In the upper bath of a gel tank, a platinum wire of 0.3 mm comes over the top of an upright acrylic wall, 15 mm above the buffer, and must then drop straight to the bath's floor at a point 14 mm out from the wall's face. This part guides it there. It mounts on that face, centred 4 mm above the buffer, and carries only the wire's own springiness. Its underside dips into the TBE buffer, at up to 55 °C and 3 kV, so it has to insulate. One goes in each tank, 200 a year.

A wire this thin needs a place to turn down, not strength. I turn the post from acrylic rod: it insulates, stands the buffer and cements to the acrylic wall.

The foot is 14 in diameter and 6 thick, which gives 154 mm² of cement face and keeps the post square to the wall. From it a 9 mm nose runs out to 18 mm overall, short enough to turn without support.

An eye of 1.5 mm is drilled across the nose, 14 mm from the wall and 4 mm from the tip. Mounted with the eye upright, the post lets the wire drop straight through. The hole is five times the wire's diameter, so threading by hand is easy. A 1 mm chamfer takes the sharp edge off the tip.

CAD program (build123d, mm):

```python
"""Electrode post."""

from build123d import *

EYE_D = 1.5
POST_D = 14
POST_L = 6
NOSE_D = 9
NOSE_L = 12
EYE_BACK = 4
UP = (Align.CENTER, Align.CENTER, Align.MIN)
EYE_AT = POST_L + NOSE_L - EYE_BACK

with BuildPart() as post:
    Cylinder(POST_D / 2, POST_L, align=UP)
    Cylinder(NOSE_D / 2, POST_L + NOSE_L, align=UP)
    chamfer(post.edges().sort_by(Axis.Z)[-1], 1)
    with Locations(Location((0, 0, EYE_AT), (0, 90, 0))):
        Hole(EYE_D / 2)

result = post.part
```
